The toy rover's translucent polycarbonate windscreen needs a raised trim piece in the body's purple that reads as an air vent.

It sits on the windscreen's flat outer face. Take the point midway between two holes in that face as datum. The holes are 2.05 mm across, 5.5 mm to each side, and go through a 1.3 mm wall with 2 mm of free room behind. The flat runs 4.4 mm up the slope and 17.8 mm down it from the datum, and 9.1 mm to each side where it is narrowest.

Children will pick at the piece with their nails. It must stay on under the 67 N pull of the toy rules. Indoor use. We need 100,000 a year.

A vent is suggested by three parallel ribs, each 2 mm wide and 17 mm long, at a pitch of 2.3 mm. They are 1.7 mm high and their upper edges are rounded by 0.8 mm, so a nail slides off. A foot 0.9 mm thick joins them into one piece. The whole is 6.6 mm wide and stays on the flat.

It is moulded in purple ABS, which gives the body's colour without paint and takes cement well.

Two 2 mm pegs fit the holes with 0.05 mm of play. They place the block and keep it from turning while the cement sets. At 1.8 mm long they pass through the wall and stand 0.5 mm out behind it.

The glued underside round the pegs is about 103 mm², so a 67 N pull asks only 67 / 103 = 0.65 MPa of the cement.

The model, in CadQuery:

```python
"""Ribbed block."""

import cadquery as cq

SCREEN_WALL = 1.3
BLOCK_W = 17
BLOCK_PITCH = 2.3
BLOCK_H = 1.7
BLOCK_PEG_Y = 5.5
BLOCK_PEG_D = 2


def make_ribbed_block():
    """Three round-backed ribs on a thin foot. Two pegs place it on the windscreen, and its underside is cemented."""
    ribs = (
        cq.Workplane("XY")
        .rarray(BLOCK_PITCH, 1, 3, 1)
        .rect(BLOCK_PITCH - 0.3, BLOCK_W)
        .extrude(BLOCK_H, taper=3)
        .edges("not <Z")
        .fillet(0.8)
    )
    foot = cq.Workplane("XY").rect(2 * BLOCK_PITCH, BLOCK_W - 2 * 0.9).extrude(0.9, taper=3)
    pegs = (
        cq.Workplane("XY")
        .pushPoints([(0, BLOCK_PEG_Y), (0, -BLOCK_PEG_Y)])
        .circle(BLOCK_PEG_D / 2)
        .extrude(-SCREEN_WALL - 0.5)
    )
    return ribs.union(foot).union(pegs)


result = make_ribbed_block()
```
